- Holds a tracking camera upright on the printed arch of a handheld gripper.
- Datum: centre of the camera's face. y along the camera, z the way it looks.
- Camera: a round-ended bar, 96 x 22 x 16 mm, 45 g. Its back has M3 holes, 4 mm deep, at y = ±27 and a USB-C socket at y = -39. Its lenses, at y = ±39, must stay clear.
- Arch: its surface crosses the z axis 33 mm behind the face and slopes 34 degrees across the camera's width, nearer the camera toward +x. From it rises a flat pad, 9 mm wide and 18 mm long with round ends, to z = -28, with pilots for 2.9 mm tapping screws at y = -7.5 and 1.5.
- A separate latch hooks over the camera's face. It is screwed to the side at x = -14, at y = -3, z = -23, by a 2.9 mm tapping screw.
- The camera's direction must not shift in normal handling.
- 40 a year, indoors.

The camera's screws set its direction, so it is drawn against a flat back and not merely gripped at its edges. The back is 3 mm thick and countersunk for two M3 x 6 screws. They enter the camera by 3 mm of its 4 mm thread.

Round it runs a 2.75 mm wall with 0.25 mm of clearance. The wall is full height only round the two ends. Along the middle 54 mm it is a 2 mm lip. An opening in the back at the lower end passes the USB plug.

A foot behind the back is cut to the arch's slope, 0.2 mm clear of it, and recessed over its pad with 0.3 mm of play all round. The recess alone would let the clip turn by 4 degrees; the foot's edges meet the slope after about 2. Within that, only friction under its two screws holds it: with some 200 N left in each once the nylon has settled, a friction of 0.2 and an arm of 4.5 mm, 360 N mm. A push of 7 N at the camera's end, 51 mm from the pad's middle, overcomes it, so as drawn the camera's direction can shift in handling. Epoxy round the pad must fill the play when the clip is screwed down. The screws go in from the camera's side, through 6.2 mm wells, before the camera is fitted. Pockets on both sides lighten the foot, and a boss inside it takes the latch's screw.

The sloping foot and the wells come free with powder printing in PA12.

The model, in CadQuery:

```python
"""Camera clip."""

import math
import cadquery as cq


def polar(r, angle):
    return cq.Vector(r * math.cos(math.radians(angle)), r * math.sin(math.radians(angle)), 0)


def upright(at, angle):
    """A plane through at whose x lies at angle and whose z is the product's."""
    return cq.Plane(at, xDir=polar(1, angle), normal=(0, 0, 1))


def facing(at, angle):
    """A plane through at that looks along angle, with its y up."""
    return cq.Plane(at, xDir=polar(1, angle + 90), normal=polar(1, angle))


M3 = 3
CLEAR = {2: 2.4, 2.2: 2.6, 2.5: 2.9, 2.9: 3.4, 3: 3.4, 4: 4.5}
SOCKET_SINK = 2.24  # of its thread: the head of an ISO 10642 screw
PILOT = {2: 1.6, 2.2: 1.7, 2.5: 2, 2.9: 2.3}
ARM = upright((0, 0, 0), 45)  # x along the arm, y toward the back of the hand
TRACKER = facing((150.5, 171.5, -11), 145)  # the tracking camera's face
TRACKER_L = 96
TRACKER_W = 22
TRACKER_T = 16
CLIP_WALL = 3
CLIP_SCREWS = [(0, -7.5), (0, 1.5)]
TRACKER_SCREWS = [(0, -27), (0, 27)]


def level(z, on=TRACKER):
    """A workplane at the height z over a plane."""
    return cq.Workplane(on).workplane(offset=z)


def oblongs(places, width, height, r):
    """Rectangles with rounded corners, centred on places."""
    return cq.Sketch().push(places).rect(width, height).reset().vertices().fillet(r)


ARCH_BACK = facing(ARM.toWorldCoords((172, 9, 0)), 135 - math.degrees(math.atan2(42, 96)))
CLIP_SEAT, CLIP_FOOT, CLIP_PAD = -TRACKER_T - CLIP_WALL, -28, 9
CLIP_W = TRACKER_W + 2 * CLIP_WALL
CLIP_BACK = cq.Plane(TRACKER.toWorldCoords((0, 0, CLIP_SEAT)), xDir=TRACKER.xDir, normal=TRACKER.zDir * -1)
LATCH = cq.Plane(TRACKER.toWorldCoords((-CLIP_W / 2, -3, 0)), xDir=TRACKER.zDir, normal=TRACKER.xDir * -1)
LATCH_SCREW = (-23, 0)


def make_camera_clip():
    """Two screws draw the camera against its back. Drawn where it stands in the product: the brief's datum is the plane TRACKER."""
    part = (
        level(CLIP_SEAT)
        .slot2D(TRACKER_L + 2 * CLIP_WALL, CLIP_W, 90)
        .extrude(1.5 - CLIP_SEAT)
        .cut(level(-TRACKER_T).slot2D(TRACKER_L + 0.5, TRACKER_W + 0.5, 90).extrude(TRACKER_T + 2))
        .cut(level(-TRACKER_T + 2).rect(40, 54).extrude(TRACKER_T))
        .cut(level(CLIP_SEAT).placeSketch(oblongs([(0, 39), (0, -39)], 15, 12, 4)).extrude(-CLIP_SEAT))
    )
    part = (
        part.copyWorkplane(cq.Workplane(CLIP_BACK))
        .pushPoints(TRACKER_SCREWS)
        .cskHole(CLEAR[M3], SOCKET_SINK * M3, 90, depth=CLIP_WALL)
    )

    foot = level(-50).placeSketch(oblongs([(0, -3)], CLIP_W, 22, 3)).extrude(CLIP_SEAT + 50)
    pocket_w = CLIP_W / 2 - 2 - 6.5
    pocket_x = 6.5 + pocket_w / 2
    pockets = (
        level(-50)
        .placeSketch(oblongs([(pocket_x, -3), (-pocket_x, -3)], pocket_w, 18, 1))
        .extrude(CLIP_SEAT + 50)
    )
    pillar = level(-9, LATCH).pushPoints([LATCH_SCREW]).circle(7 / 2).extrude(8)
    part = part.union(foot).cut(pockets).union(pillar)

    return (
        part.cut(level(-60, ARCH_BACK).center(-30, 0).rect(180, 120).extrude(60.2))
        .cut(level(-50).center(0, -3).slot2D(9 + CLIP_PAD + 0.6, CLIP_PAD + 0.6, 90).extrude(CLIP_FOOT + 50))
        .cut(level(CLIP_FOOT).pushPoints(CLIP_SCREWS).circle(CLEAR[2.9] / 2).extrude(4))
        .cut(level(CLIP_FOOT + 4).pushPoints(CLIP_SCREWS).circle(6.2 / 2).extrude(-TRACKER_T - CLIP_FOOT - 4))
        .cut(level(-9, LATCH).pushPoints([LATCH_SCREW]).circle(PILOT[2.9] / 2).extrude(9))
    )


result = make_camera_clip()
```
